This plate is the floor of a 40 kg indoor robot's chassis; everything stands on it. 150 a year. Datum: the robot's vertical axis, +y backward, in mm.

- Castors: four M6 on 48 × 48, screwed from below, at (±104, −120) and (±131, 175); trail 23, up to 120 N each.
- Drive wheels, 140 × 45, at (±180, 45), axles level with the plate's underside. Their carriers' noses, 28 × 44, pass at (±135, 45), with a motor lead on the inner side; all move 6 up and down.
- Guide rods with 9.9 spigots at (±135, 3) and (±135, 87).
- Posts, M6 from below: (±66, −112), (±118, −44), (±115, 116).
- M4 threads: (±112.5, 84), (±30, 213), (±42, −142), (±230, 45), (±106, 224), (−84, −52).
- A round lidar, 70 across, on a 104 × 52 plate passes at (0, −95), so 104 × 70 in all; a hand reaches the motors' plugs by the same way.
- The cover's inside is an oval 505 wide, from y = −168 to 259; its front is dished, to −162 in the middle.

The plate carries point loads between posts, and its weight is welcome this low, so I laser cut it from 4 mm mild steel and zinc plate it. The worst castor load is 120 N, about 84 mm from the nearest post. That is 10 N·m, and over a strip only 66 mm wide it gives 57 MPa, which is low for S235.

At 4 mm, an M4 thread gets more than five turns, and the castors' M6 screws run in self-clinching nuts. The rods' holes are reamed to 10 mm, because they set how the wheels slide.

The outline follows the cover, with square pads added round the castors. Each wheel gets an opening of 55 × 150 mm, 5 mm clear all round. It joins a 66 × 50 mm one for the carrier's nose and the motor's lead. The hole at the front is 112 × 80 mm. Four windows of 56 × 72 mm take out metal that carries little.

The part in build123d (millimetres):

```python
"""Base plate."""

import math
from build123d import *

SIDES = (1, -1)
CUT = Mode.SUBTRACT
CLEAR = {2.5: 2.9, 3: 3.4, 4: 4.5, 5: 5.5, 6: 6.6, 8: 9}  # ISO 273 clearance holes
CLINCH = {4: (5.4, 7.9, 2), 6: (8.7, 11, 4)}  # self-clinching nuts: hole, body, height


def pairs(*points):
    """Each point and its mirror image in x."""
    return [(side * x, *rest) for x, *rest in points for side in SIDES]


def corners(width, height, x=0, y=0):
    return [(x + a * width / 2, y + b * height / 2) for a in SIDES for b in SIDES]


BASE = ((4, 261.5, -171, 269, 12, 2.15, 22, 0), (45, 259, -168, 266, 12, 2.15, 22, 0), (100, 252, -161, 258, 12, 2.15, 22, 0),
        (140, 242, -153, 247, 12, 2.15, 21, 0), (175, 228, -143, 233, 12, 2.15, 20, 0))
TURNS, CREASE = (0, 10, 18, 27, 39, 55, 72, 90, 112, 135, 157, 180), 23  # degrees from the front: a section's points, the facet's edge
PLATE_Z = 70
PLATE_T = 4
PLATE_TOP = PLATE_Z + PLATE_T
POSTS = pairs((66, -112), (118, -44), (115, 116))
WHEEL_D = 140
WHEEL_W = 45
TRACK = 360
AXLE_Y = 45
CARRIER_X = 135
CARRIER_W = 28
NOSE_L = 44
GUIDE_PITCH = 84
GUIDE_SEAT = 10
GUIDES = corners(2 * CARRIER_X, GUIDE_PITCH, 0, AXLE_Y)
CASTORS = pairs((104, -120), (131, 175))
CASTOR_HOLES = 48
CASTOR_SEAT = 66
BATTERY_Y = 84
STRAP_SCREW_X = 112.5
KEEPER_SCREWS = pairs((30, 213))
LIDAR_Y = -95
HAND_HOLE = (112, 80)
GROUND_AT = (-84, -52)
BAND_PILLARS = pairs((42, -142), (230, 45), (106, 224))


def ring(z, half, front, back, mid, n, facet, x):
    """The points of one section, from the middle of the back round by +x."""
    points = []
    for turn in (*TURNS[::-1], *(-t for t in TURNS[1:-1])):
        s, c = math.sin(math.radians(turn)), math.cos(math.radians(turn))
        r = (abs(s) ** n + abs(c) ** n) ** (-1 / n)
        y = mid - r * c * (mid - front + facet if c > 0 else back - mid) + facet * max(1 - (turn / CREASE) ** 2, 0)
        points.append(Vector(x + half * r * s, y, z))
    return points


def faired(rows, step):
    """Rows at even steps, on curves that pass through the given ones and never overshoot them."""
    runs = [math.hypot(b[0] - a[0], max(abs(v - u) for u, v in zip(a[1:4], b[1:4]))) for a, b in zip(rows, rows[1:])]
    rates = [[(v - u) / h for u, v in zip(a, b)] for a, b, h in zip(rows, rows[1:], runs)]
    slopes = [rates[0], *([2 * p * q / (p + q) if p * q > 0 else 0 for p, q in zip(a, b)] for a, b in zip(rates, rates[1:])), rates[-1]]
    count, out = round(sum(runs) / step), []
    for i in range(count + 1):
        s, k = i * sum(runs) / count, 0
        while k < len(runs) - 1 and s > runs[k]:
            s, k = s - runs[k], k + 1
        t, h = s / runs[k], runs[k]
        out.append([(1 + 2 * t) * (1 - t) ** 2 * a + t * (1 - t) ** 2 * h * p + t * t * (3 - 2 * t) * b + t * t * (t - 1) * h * q
                    for a, b, p, q in zip(rows[k], rows[k + 1], slopes[k], slopes[k + 1])])
    return out


def rim(rows, z, inset):
    """A face bounded by arcs that follows the skin at height z, inset inside it."""
    height, half, front, back, *rest = min(faired(rows, 1), key=lambda row: abs(row[0] - z))
    p = ring(0, half - inset, front + inset, back - inset, *rest)
    order = [*range(0, 9), 9, 10, 12, 13, *range(14, len(p)), 0]
    arcs = [order[i:i + 3] for i in range(0, 8, 2)] + [[8, 9, 10], [10, 11, 12], [12, 13, 14]] + [order[i:i + 3] for i in range(13, 20, 2)]
    return Face(Wire([Edge.make_three_point_arc(*(p[i] for i in arc)) for arc in arcs]))


def holes(points, d):
    with Locations(*points):
        Circle(d / 2, mode=CUT)


def castor_screws():
    return [hole for x, y in CASTORS for hole in corners(CASTOR_HOLES, CASTOR_HOLES, x, y)]


with BuildPart() as plate:
    with BuildSketch():
        add(rim(BASE, PLATE_TOP, 17))
        with Locations(*CASTORS):
            RectangleRounded(CASTOR_SEAT, CASTOR_SEAT, (CASTOR_SEAT - CASTOR_HOLES) / 2)
        with Locations(*BAND_PILLARS[-2:]):
            Circle(8)
        with Locations((0, LIDAR_Y)):  # the lidar and the motors' plugs are reached through it
            RectangleRounded(*HAND_HOLE, 10, mode=CUT)
        with Locations(*pairs((TRACK / 2, AXLE_Y))):
            RectangleRounded(WHEEL_W + 10, WHEEL_D + 10, 6, mode=CUT)
        with Locations(*pairs((CARRIER_X - 2, AXLE_Y))):
            RectangleRounded(CARRIER_W + 38, NOSE_L + 6, 3, mode=CUT)
        with Locations((0, BATTERY_Y)):
            with GridLocations(80, 100, 2, 2):
                RectangleRounded(56, 72, 10, mode=CUT)
        holes(POSTS, CLEAR[6])
        holes(GUIDES, GUIDE_SEAT)
        holes(castor_screws(), CLINCH[6][0])
        holes([GROUND_AT] + KEEPER_SCREWS + BAND_PILLARS + pairs((STRAP_SCREW_X, BATTERY_Y)), 4)
    extrude(amount=PLATE_T)

result = plate.part
```
